To switch a drone on, the crew pushes the battery's plug into an XT90 socket, 10 x 21 mm and 16 mm long, and this part holds that socket on a 2 mm deck. Where the socket's axis meets the deck is the datum: the axis leans 25° forward, towards the battery, the socket's lower end is 12 mm along it, and the two 5 mm supply leads go on down through a 16 x 24 mm window centred there, whose bare edge they must not touch. Two holes for 2.9 x 9.5 mm tapping screws from below lie 16 mm forward and 7 mm to either side, a buzzer begins 22 mm to starboard, hands pull with up to 60 N, and the need is 60 a year.

A leaning pocket, a foot and a collar in one piece would need a tool with slides, so at this volume I sinter it in PA12.

The pocket is 0.3 mm larger than the socket and 14 mm deep. The socket is bonded in, with 2 mm standing out. It rests on a ledge, because the channel below is only 8 x 19 mm; pushing the plug in therefore loads the ledge and not the adhesive.

The channel leads down through a collar of 15.6 x 23.6 mm, which fits the window with 0.2 mm all round. It reaches 3 mm down, 1 mm past the deck, so the leads never meet the cut edge.

The foot is 30 x 28 x 3 mm and extends forward under the lean, with a wedge above it that also houses the 9 mm deep pilot holes. A 60 N pull lifts with 54 N and tips the holder about its front edge: 54 x 22 / 6 = 198 N, about 100 N a screw.

CAD program (CadQuery, mm):

```python
"""Plug holder. Origin on the top deck, under the socket's axis."""

import cadquery as cq

ON_FLOOR = (True, True, False)
TAPPING_PILOT = 2.3
PILOT_DEPTH = 9
WINDOW_R = 4
PLUG_AT, PLUG_LEAN = (146, -10), -25
PLUG_SIZE = (10, 21)
SOCKET_Z = 12
HOLDER_WALL, HOLDER_H, HOLDER_FOOT, HOLDER_SCREWS = 2.5, 26, (30, 28, 3), [(130, -17), (130, -3)]
HOLDER_WINDOW, COLLAR_PLAY, COLLAR_H = (16, 24), 0.4, 3  # the holder's collar lines its window in the top deck


def rounded_block(size, radius, z, height):
    block = cq.Workplane("XY").box(*size, height, centered=ON_FLOOR)
    return block.edges("|Z").fillet(radius).translate((0, 0, z))


def lean(body):
    return body.rotate((0, 0, 0), (0, 1, 0), PLUG_LEAN)


outside = [s + 2 * HOLDER_WALL for s in PLUG_SIZE]
below_deck = cq.Workplane("XY").rect(100, 100).extrude(-50)
foot = cq.Workplane("XY").box(*HOLDER_FOOT, centered=ON_FLOOR).translate((-7, 0, 0))
rib = (
    cq.Workplane("XZ")
    .polyline([(-HOLDER_FOOT[0] / 2 - 7, 0), (-6, 0), (-15, 20), (-17, 19)])
    .close()
    .extrude(13, both=True)
)
collar = (
    rounded_block([s - COLLAR_PLAY for s in HOLDER_WINDOW], WINDOW_R, -COLLAR_H, COLLAR_H)
    .faces("<Z")
    .edges()
    .chamfer(0.5)
)
socket = lean(rounded_block([s + 0.3 for s in PLUG_SIZE], 2, SOCKET_Z, HOLDER_H))
passage = lean(rounded_block([s - 2 for s in PLUG_SIZE], 2, -SOCKET_Z, 2 * SOCKET_Z))
pilots = (
    cq.Workplane("XY")
    .pushPoints([(x - PLUG_AT[0], y - PLUG_AT[1]) for x, y in HOLDER_SCREWS])
    .circle(TAPPING_PILOT / 2)
    .extrude(PILOT_DEPTH)
)

holder = (
    lean(rounded_block(outside, 3, -outside[0], outside[0] + HOLDER_H))
    .cut(below_deck)
    .union(foot)
    .union(rib)
    .union(collar)
    .cut(socket)
    .cut(passage)
    .cut(pilots)
)

result = holder
```
